We need the yoke that closes the magnetic circuit of a 180 VA, 50/60 Hz control transformer. It lands on three leg tips in one plane, all 45 mm deep. The row is 96 mm wide: an outer leg of 16 mm at each end and a centre leg of 32 mm, with 16 mm gaps. The centre leg runs at 1.42 T, and its flux divides equally to both sides.

Two plastic walls stand 46 mm apart along the yoke's long sides. The yoke must be joined to the outer legs at their end faces. There each leg has half a groove, 0.5 mm deep at the joint and running out 2.5 mm away from it. An earth tab will be welded to one end face, 10 mm or more from the joint. The part works in dry air at 40 °C, is varnished after assembly, and is needed 20,000 times a year.

Alternating flux would drive eddy currents in solid steel, so the yoke is a stack of 0.5 mm M400-50A sheets, all stamped to one outline. Each half of the yoke carries half the flux of the 32 mm leg. A height of 16 mm therefore keeps it at the same 1.42 T.

The stack is 45 mm deep, flush with the legs, and leaves 0.5 mm to each plastic wall. Its length of 96 mm matches the row of legs.

At the joint, each end face has the other half of the weld groove: 0.5 mm deep at the edge, running out after 2.5 mm. Together the halves make a 5 mm wide hollow, so the TIG bead lies in a recess. It ties all the sheets together and joins them to the leg. The rest of the end face stays flat for the earth tab. Two 5.5 mm holes, 80 mm apart, are punched at mid-height.

The model, in build123d:

```python
"""I pack."""

from build123d import *

CORE_W = 96
STACK = 45
LEG = CORE_W / 6
CORE_HOLE = 5.5
SEAM_W = 5
SEAM_DEPTH = 0.5


def cut_seam_and_holes(*seams):
    """The shallow grooves in which the packs are welded, and two corner holes."""
    radius = SEAM_W**2 / (8 * SEAM_DEPTH) + SEAM_DEPTH / 2
    with BuildSketch(mode=Mode.PRIVATE) as cuts:
        with Locations(*[(0, z) for z in seams]), GridLocations(CORE_W + 2 * (radius - SEAM_DEPTH), 0, 2, 1):
            Circle(radius)
        with Locations((0, LEG / 2)), GridLocations(CORE_W - LEG, 0, 2, 1):
            Circle(CORE_HOLE / 2)
    return cuts.sketch


with BuildPart() as pack:
    with BuildSketch(Plane.XZ):
        Rectangle(CORE_W, LEG, align=(Align.CENTER, Align.MIN))
        add(cut_seam_and_holes(0), mode=Mode.SUBTRACT)
    extrude(amount=STACK / 2, both=True)

result = pack.part
```
